All slides of a tote-lifting robot gripper hang from this piece, which hangs from the robot's neck. 20 a year, indoors.

Datum: neck axis; x along, y across, in mm.
- Above: neck foot Ø125 with a spigot Ø49.96 × 5.
- Below: rails 15 wide, M4 holes at 60 pitch. Two are 500 long at y ±261; two are 120 long, centred at x −299, y ±53, with their holes at x −338 and −278.
- Passing through: a driven post 30 wide (x −180 to 167, y 145); an arm's post 28 wide (x −313 to −253, y 0) with tubes; a cable chain 47 wide (x 120 to 323, y −121).
- On top: rodless cylinder 570 × 52 at (−6.5, 212); cylinder mount 12 × 54.5 at (−146.8, 0); stops at x −206 and 193, y 142; valves along y −220; dump valve at (−70, −82), regulators at (−135, −82) and (−205, −82); sensor box at (−140, 85); inlet brackets at (0, ±82); the chain's fixed end at (103, −121); an M12 sensor, screwed through at (−308, 90).
- A sheet skirt closes round the edge.
- Load: 320 N down on each long rail, anywhere from x −158 to 162, sagging under 0.2.
- Room: 850 × 700.

Sag sets the thickness. Taking the narrowest section, 272 mm beside the driven post's slot, over the whole 199 mm from neck foot to rail, 320 N bends a 22.23 mm plate (7/8 inch) by about 0.05 mm. The load also hangs up to 162 mm along x from the neck, and so twists the plate: 320 N × 162 mm over the same section and length turns it by 0.0004 rad, which adds 0.06 mm at the load. The plate thus sags about 0.11 mm. One of 15.88 mm (5/8 inch) would bend by only 0.13 mm, but the twist would add 0.18 mm: 0.31 mm in all, 0.11 mm too much. One of 19.05 mm (3/4 inch) would sag 0.18 mm, which leaves too little for what so plain a sum misses. The plate weighs about 5.4 kg more than a 15.88 mm one, which the robot must carry. A 10 mm plate would sag eleven times as far. At the neck, over the foot's 125 mm width alone, the stress is 320 N × 199 mm / 10,300 mm³ = 6 MPa, and the twist adds 320 N × 162 mm / 18,300 mm³ = 3 MPa of shear, so aluminium 6061-T6 is ample, at about a third of steel's weight.

Against a 15.88 mm plate, all that stands on top is 6.35 mm higher, and so are the skirt and its threads; the counterbores are deeper by as much, so the screws keep their lengths. Two neighbours must change, which is asked of their designers: the arm's post becomes 6.35 mm taller, to reach its cylinder, and the riser under the chain's fixed end 6.35 mm thinner, at 2.2 mm, because the chain's bend sets that end's height. The driven post is tall enough as it is.

The 720 × 572 mm outline, four windows and three slots are laser-cut from tooling plate. The windows save 3.5 kg. The driven post's slot leaves 8 mm at each end of its travel and 4 mm at each side. With the carriage at x −158, the chain slants down from its fixed end and passes the level of the plate's top at x 120, so its slot begins at x 114.

Rails lie in milled seats 2 mm deep with 0.1 mm of play. Each is pushed against the same side of its seat while it is screwed down, which keeps them parallel. The cylinder mount has such a seat on top. A reamed 50 mm bore centres the neck; six M8 screws and a dowel hold it. The skirt's twelve M5 threads are in the edge. The piece is anodised.

The model, in CadQuery:

```python
"""Frame."""

import math
import cadquery as cq

PITCH = {2: 0.4, 3: 0.5, 4: 0.7, 5: 0.8, 6: 1, 8: 1.25, 12: 1, 16: 1.5}  # M12 and M16 are fine threads
TAP_DRILL = {3: 2.5, 4: 3.3, 5: 4.2, 6: 5, 8: 6.8, 12: 11}
CLEARANCE = {3: 3.4, 4: 4.5, 5: 5.5, 6: 6.6, 8: 9}
COUNTERBORE = {3: 6, 4: 8, 5: 9.5, 6: 11, 8: 14}
SLIP = 0.02
LEAD_IN = 0.4  # chamfer at dowel holes and bores
SEAT_PLAY = 0.1  # of a rail, block, gusset, mount or key in its seat


def row(count, pitch, middle=0):
    return [middle + (k - (count - 1) / 2) * pitch for k in range(count)]


def grid(dx, dy, x=0, y=0):
    return [(u, v) for u in row(2, dx, x) for v in row(2, dy, y)]


def circle_of(count, d, start=0):
    angles = [math.radians(start + 360 * k / count) for k in range(count)]
    return [(d / 2 * math.cos(a), d / 2 * math.sin(a)) for a in angles]


TOTE_L = 624
RAIL_W = 15
RAIL_PITCH = 60
RAIL_SEAT = 2
LONG_RAIL, ARM_RAIL = 500, 120
RAIL_HOLES = {LONG_RAIL: row(9, RAIL_PITCH), ARM_RAIL: row(2, RAIL_PITCH, -9)}
CARRIAGE_STROKE = 320
ARM_STROKE = 40
FRAME_T = 22.23  # 7/8 inch tooling plate; the carriage bends and twists it
FLANGE_CIRCLE = 100
FLANGE_DOWEL = 8
SPIGOT_D = 50
FOOT_HOLES, FOOT_PIN = circle_of(6, FLANGE_CIRCLE), circle_of(1, FLANGE_CIRCLE, 90)
FOOT_GRIP = 7.48  # plate between the neck's foot and the heads of its screws
FRAME_L, FRAME_W, FRAME_R = 720, 572, 22.5
RAIL_Y = 261
SLOTS_X = (31, 280)
SLOTS_Y = (-195, 195)
INLET_Y = 82
FRAME_WINDOWS = [(-335, -245, -232, -85), (95, 335, -65, 55), (100, 335, -235, -180), (250, 335, 85, 140)]  # x0, x1, y0, y1
WINDOW_R = 12
SHROUD_SCREW_Z = FRAME_T - 7.94  # set from the top, so that the skirt rises with what it covers
CARRIAGE_X = 162
ARM_RAILS = row(2, 106)
ARM_RAIL_Y = 13
EDGE_TAP = 11
STOUT = {"nose": 7, "width": 54.5, "cover": 9}
PISTON_T = 27
SPOOL_NECK = 8.4
ARM_SPOOL_BODY = 8
FORK_T = 8
ARM_REACH = STOUT["nose"] + ARM_SPOOL_BODY + (SPOOL_NECK - FORK_T) / 2
MOUNT_T = 12
MOUNT_SCREWS = row(2, 16)
MOUNT_GRIP = 5.6
MOUNT_SEAT = RAIL_SEAT  # a mount stands in a milled seat, which points its cylinder along the rails
ARM_CYLINDER_L = ARM_STROKE + PISTON_T + 2 * STOUT["cover"]
LUG_X = -8.5
LUG_Y = 145
LUG_POST = 27
LUG_W = 30
DRIVE_T = 10
DRIVE_FLOAT = 2
END_LUG_Y = 49
END_LUG_T = 20
END_CYLINDER_X = -TOTE_L / 2 + END_LUG_Y + END_LUG_T / 2 + ARM_REACH + ARM_CYLINDER_L  # its rear face
RODLESS_L = 570
RODLESS_W = 52
RODLESS_CAP = 24
TABLE_T = 14
RODLESS_X = CARRIAGE_X + LUG_X - CARRIAGE_STROKE / 2
RODLESS_Y = LUG_Y + LUG_W / 2 + DRIVE_FLOAT + DRIVE_T + TABLE_T + RODLESS_W / 2
RODLESS_SCREWS = grid(RODLESS_L - RODLESS_CAP, 38)
STOP_T = 16
STOP_SCREWS = row(2, 22)
STOP_Y = 142
STOP_OUT = 18
STRIKE = (CARRIAGE_STROKE + LUG_POST) / 2
STOP_XS = row(2, 2 * (STRIKE + STOP_OUT) + STOP_T, RODLESS_X)
TERMINAL_Y = -220
TERMINAL_LEFT = -180
TERMINAL_RIGHT = 74
EAR_L = 12
TERMINAL_SCREWS = grid(TERMINAL_RIGHT - TERMINAL_LEFT + EAR_L, 40, (TERMINAL_LEFT + TERMINAL_RIGHT) / 2)
REGULATORS = [(-135, -INLET_Y), (-205, -INLET_Y)]
REGULATOR_SCREWS = [(-15, -15), (15, 15)]
DUMP_AT = (-70, -INLET_Y)
BOX_SCREWS = row(2, 116)
FRAME_BOX = (-140, 85)
SENSOR_AT = (4 - TOTE_L / 2, 90)
INLET_TAB = 20
INLET_FOOT = 24
INLET_SCREWS = row(2, 20)
INLETS = [(0, y) for y in (-INLET_Y, INLET_Y)]
INLET_FEET = [(INLET_TAB + INLET_FOOT * 2 / 3, y) for y in INLET_SCREWS]
CHAIN_X = 230
CHAIN_Y = -121
CHAIN_PITCH = 23
CHAIN_LOWER = 2
CHAIN_UPPER = 7
CHAIN_SCREWS, CHAIN_SCREW_X = row(2, 24), -12
CHAIN_FIXED_X = CHAIN_X + (CHAIN_LOWER - CHAIN_UPPER) * CHAIN_PITCH + CHAIN_SCREW_X
FRAME_SLOTS = [  # for the carriage's lug, the end arm's lug and tubes, and the chain
    (RODLESS_X - STRIKE - 8, RODLESS_X + STRIKE + 8, LUG_Y - 19, LUG_Y + 19),
    (-TOTE_L / 2 - ARM_STROKE + 12, -TOTE_L / 2 + END_LUG_Y + 18, -19, 19),
    (114, 328, CHAIN_Y - 28, CHAIN_Y + 28),  # clears the chain where it slants down from its fixed end
]
SLOT_R = 6

ARM_RAIL_X = -TOTE_L / 2 + ARM_RAIL_Y
ARM_RAIL_HOLES = [(ARM_RAIL_X + x, y) for y in ARM_RAILS for x in RAIL_HOLES[ARM_RAIL]]
END_MOUNT_HOLES = [(END_CYLINDER_X + MOUNT_T / 2, y) for y in MOUNT_SCREWS]
STOP_HOLES = [(x, STOP_Y + y) for x in STOP_XS for y in STOP_SCREWS]
FRAME_M4 = [
    *[(x, y) for y in (-RAIL_Y, RAIL_Y) for x in RAIL_HOLES[LONG_RAIL]], *ARM_RAIL_HOLES,
    *[(x + u, y + v) for x, y in (DUMP_AT, *REGULATORS) for u, v in REGULATOR_SCREWS],
    *[(FRAME_BOX[0] + x, FRAME_BOX[1]) for x in BOX_SCREWS],
    *[(CHAIN_FIXED_X, CHAIN_Y + y) for y in CHAIN_SCREWS],
]
FRAME_M5 = [
    *[(RODLESS_X + x, RODLESS_Y + y) for x, y in RODLESS_SCREWS], *[(x, TERMINAL_Y + y) for x, y in TERMINAL_SCREWS],
    *[(x + u, y + v) for x, y in INLETS for u, v in INLET_FEET],
]


def rounded_plate(x0, x1, y0, y1, radius):
    return (
        cq.Workplane("XY")
        .pushPoints([((x0 + x1) / 2, (y0 + y1) / 2)])
        .rect(x1 - x0, y1 - y0)
        .extrude(FRAME_T)
        .edges("|Z")
        .fillet(radius)
    )


def rail_seat(body, length, points):
    width = RAIL_W + SEAT_PLAY
    return body.pushPoints(points).slot2D(length + width, width).cutBlind(RAIL_SEAT)


def counterbored(body, d, points, sink):
    """Screw holes with their heads sunk into the underside."""
    body = body.pushPoints(points).circle(CLEARANCE[d] / 2).cutThruAll()
    return body.pushPoints(points).circle(COUNTERBORE[d] / 2).cutBlind(sink)


def reamed(body, d, points):
    return body.pushPoints(points).cskHole(d, d + 2 * LEAD_IN, 90)


frame = rounded_plate(-FRAME_L / 2, FRAME_L / 2, -FRAME_W / 2, FRAME_W / 2, FRAME_R)
for window in FRAME_WINDOWS:
    frame = frame.cut(rounded_plate(*window, WINDOW_R))
for slot in FRAME_SLOTS:
    frame = frame.cut(rounded_plate(*slot, SLOT_R))

# underside and through holes
frame = frame.copyWorkplane(cq.Workplane("XY"))
frame = rail_seat(frame, LONG_RAIL, [(0, -RAIL_Y), (0, RAIL_Y)])
frame = rail_seat(frame, ARM_RAIL, [(ARM_RAIL_X, y) for y in ARM_RAILS])
frame = counterbored(frame, 8, FOOT_HOLES, FRAME_T - FOOT_GRIP)
frame = counterbored(frame, 5, END_MOUNT_HOLES + STOP_HOLES, FRAME_T - MOUNT_GRIP)
for d, points in ((4, FRAME_M4), (5, FRAME_M5), (12, [SENSOR_AT])):
    frame = frame.pushPoints(points).circle(d / 2).cutThruAll()

# top
mount_width = MOUNT_T + SEAT_PLAY
frame = (
    frame.copyWorkplane(cq.Workplane("XY", origin=(0, 0, FRAME_T)))
    .pushPoints([(END_CYLINDER_X + MOUNT_T / 2, 0)])
    .slot2D(STOUT["width"] + mount_width, mount_width, 90)
    .cutBlind(-MOUNT_SEAT)
)
frame = reamed(frame, SPIGOT_D, [(0, 0)])
frame = reamed(frame, FLANGE_DOWEL + SLIP, FOOT_PIN)

# blind threads for the shroud in the edges, with two pitches of drilled hole under each
for side in (-1, 1):
    for d, depth in ((5, EDGE_TAP), (TAP_DRILL[5], EDGE_TAP + 2 * PITCH[5])):
        frame = (
            frame.copyWorkplane(cq.Workplane("XZ", origin=(0, side * FRAME_W / 2, SHROUD_SCREW_Z)))
            .pushPoints([(s * x, 0) for s in (-1, 1) for x in SLOTS_X])
            .circle(d / 2)
            .cutBlind(side * depth)
        )
        frame = (
            frame.copyWorkplane(cq.Workplane("YZ", origin=(side * FRAME_L / 2, 0, SHROUD_SCREW_Z)))
            .pushPoints([(y, 0) for y in SLOTS_Y])
            .circle(d / 2)
            .cutBlind(-side * depth)
        )

result = frame
```
